A washer's bendable metal spout screws into a plastic elbow, and this part, 20,000 a year, must take the 2 N m of the user's hand from the spout's root to a sheet steel housing and earth the spout to it. From the point where the elbow's axes cross, its riser is 20 mm across and ends 20 mm up, where the spout's 13.16 mm thread enters under a 19 mm hexagon. The 14.6 mm horizontal leg enters the housing's upright side 23 mm away, with a 17 mm collar just inside that must not come out, and the side has two holes for M4 screws, 8 mm up and 16 mm to each side.

The spout's own hexagon can do the clamping, so the seat is an angle that puts a steel top between hexagon and riser. It is stamped from 2 mm steel DC01, and the top's underside lies 20 mm up, on the riser. At the screw holes, where the round top of the fork below cuts in too, 28.7 mm of width is left. In 1.5 mm sheet, 2 N m would bend that to 2,000 / 10.8 = 185 MPa. Soft DC01 yields at 140 MPa, so such a seat would be stressed a third past yield and could stay bent. The 2 mm sheet gives 28.7 x 2² / 6 = 19.1 mm³ and 2,000 / 19.1 = 105 MPa, a quarter below yield. The seat is still to be tested.

The top has a 13.5 mm hole for the thread, and a rounded nose. The upright lies on the housing, with 4.5 mm holes for the two screws.

Below them the upright is a fork, open at the bottom, so the seat drops over the elbow's leg from above. The fork is 15.6 mm wide: it passes the 14.6 mm leg, but not the 17 mm collar, so the elbow can't be pulled out. The part is powder coated, with its contact spots masked to earth the spout.

CAD program (OpenSCAD, mm):

```openscad
// Elbow seat.

$fn = 96;

HOUSING_W = 160;
TIP_R = 3;
TAP_HOLE = 4.5;
NOSE_D = 10;
ELBOW_X = 103;
ELBOW_H = 20;
ELBOW_WALL = 2.2;
SEAT_W = 44;
SEAT_T = 2;
SEAT_FOOT = 12;
SEAT_HOLE = 13.5;
SEAT_SCREWS = [16, 8];
SEAT_TOP = ELBOW_H + SEAT_T;

ELBOW_LEG = NOSE_D + 0.2 + 2 * ELBOW_WALL;
SEAT_BACK = ELBOW_X - HOUSING_W / 2;
SEAT_NOSE = 15;
SEAT_FORK = ELBOW_LEG + 1;

eps = 0.01;

// The area under the bend, out to radius r about the bend's centre.
module under_bend(r, over = 0) {
    x = -SEAT_BACK + 2 * SEAT_T;
    z = SEAT_TOP - 2 * SEAT_T;
    hull() {
        translate([x, z]) circle(r);
        polygon([
            [x - r, -SEAT_FOOT - over],
            [SEAT_NOSE + over, -SEAT_FOOT - over],
            [SEAT_NOSE + over, z + r]
        ]);
    }
}

// The section of bent sheet; the inside radius is the sheet's thickness.
module bent() {
    difference() {
        under_bend(2 * SEAT_T);
        under_bend(SEAT_T, eps);
    }
}

// The seat from above, with its nose rounded.
module plan() {
    hull() {
        for (s = [-1, 1])
            translate([0, s * (SEAT_W / 2 - SEAT_NOSE)]) circle(SEAT_NOSE);
        translate([-SEAT_BACK - 1, -SEAT_W / 2]) square([1, SEAT_W]);
    }
}

// The seat from the front, with its foot rounded.
module front() {
    hull() {
        for (s = [-1, 1])
            translate([s * (SEAT_W / 2 - TIP_R), TIP_R - SEAT_FOOT]) circle(TIP_R);
        translate([-SEAT_W / 2, SEAT_TOP]) square([SEAT_W, 1]);
    }
}

module back_holes() {
    // the fork keeps the elbow's collar in
    hull()
        for (z = [-2 * SEAT_FOOT, 0])
            translate([0, z]) circle(d = SEAT_FORK);
    for (s = [-1, 1])
        translate([s * SEAT_SCREWS[0], SEAT_SCREWS[1]]) circle(d = TAP_HOLE);
}

// about the elbow's corner; the spout's hexagon clamps its top on the elbow
module seat() {
    difference() {
        intersection() {
            rotate([90, 0, 0])
                linear_extrude(SEAT_W, center = true) bent();
            translate([0, 0, -SEAT_FOOT - 1])
                linear_extrude(SEAT_FOOT + SEAT_TOP + 2) plan();
            translate([-SEAT_BACK - 1, 0, 0])
                rotate([90, 0, 90])
                    linear_extrude(SEAT_BACK + SEAT_NOSE + 2) front();
        }
        cylinder(d = SEAT_HOLE, h = SEAT_TOP + 1);
        translate([-SEAT_BACK - 1, 0, 0])
            rotate([90, 0, 90])
                linear_extrude(SEAT_BACK + 1) back_holes();
    }
}

seat();
```
